All plugs of a robot's base go into one panel at its back; please design it. Heights are from the stand's face, sideways from the base's centre line.

The base offers a flat seat 122 wide from height 33 to 193, with M4 threads at ±50 sideways, heights 42 and 180. A foam seal lies in a rebate round the opening and reaches ±54.5 sideways and from 39.5 to 182.5 in height. The opening itself is 100 wide, from 44 to 178. Opening and foam are cut off slantwise at the corners, so that the four screws stand outside the foam.

It carries a size 16B connector (body 43 x 113, cut-out 35 x 86, M4 screws on 32 x 103), an M20 and an M16 round socket, five M12 air unions with 14 mm nuts, and an M4 earth screw that needs bare metal. People pull on the plugs by hand. The cell is misty (IP55). We build 400 a year.

A flat plate with many openings suits laser cutting, with no tool to pay for. I take 3 mm 5052 aluminium and leave it bare: it withstands the mist, and the earth screw meets metal.

At 114 x 150, from height 36 to 186, it covers the foam by 2.5 mm at each side and at least 3.5 at top and bottom, and stays on the seat. The corners have a radius of 10.

The big connector is upright at one side, centred 28 off the middle. That leaves the other side for the small fittings. Four air unions stand in a column 22 apart and the fifth lies beside the lowest. A 14 mm nut is 16.2 over its corners, so nearly 6 mm remains between neighbours. The round sockets sit above them, with the earth screw just below these, next to the connector. Holes for the threaded fittings are 0.3 over the thread.

The part in CadQuery (millimetres):

```python
"""Rear panel, laid flat: x runs sideways from the base's centre line, y is the height above the stand's face, and the outer face is up."""

import cadquery as cq

CLEAR = {3: 3.4, 4: 4.5, 5: 5.5, 6: 6.6, 8: 9, 10: 11}
PANEL_HALF, PANEL_Z, PANEL_T, PANEL_CORNER = 57, (36, 186), 3, 10
PANEL_SCREWS = [(y, z) for y in (-50, 50) for z in (42, 180)]
MAIN_PLUG, MAIN_CUTOUT, MAIN_SCREWS = (-28, 111), (35, 86), (32, 103)  # size 16B bulkhead housing
USER_SOCKET, STOP_SOCKET, EARTH_STUD = (16, 163), (39, 151), (10, 143)
AIR_PORTS = [(39, 128), (39, 106), (39, 84), (39, 62), (17, 62)]
PORT_D, USER_D, STOP_D = 12, 20, 16  # threads of the bulkhead fittings and sockets


def rounded_plate(centre, width, height, radius):
    return (
        cq.Workplane("XY")
        .center(*centre)
        .rect(width, height)
        .extrude(PANEL_T)
        .edges("|Z")
        .fillet(radius)
    )


def pierced(plate, *groups):
    """A plate with round holes: each group is (places, diameter)."""
    for places, diameter in groups:
        plate = plate.cut(cq.Workplane("XY").pushPoints(places).circle(diameter / 2).extrude(PANEL_T))
    return plate


MAIN_HOLES = [(MAIN_PLUG[0] + i * MAIN_SCREWS[0] / 2, MAIN_PLUG[1] + k * MAIN_SCREWS[1] / 2) for i in (-1, 1) for k in (-1, 1)]

panel = rounded_plate((0, sum(PANEL_Z) / 2), 2 * PANEL_HALF, PANEL_Z[1] - PANEL_Z[0], PANEL_CORNER)
panel = panel.cut(rounded_plate(MAIN_PLUG, *MAIN_CUTOUT, 2))

result = pierced(panel, (PANEL_SCREWS + MAIN_HOLES + [EARTH_STUD], CLEAR[4]), (AIR_PORTS, PORT_D + 0.3),
                 ([USER_SOCKET], USER_D + 0.3), ([STOP_SOCKET], STOP_D + 0.3))
```
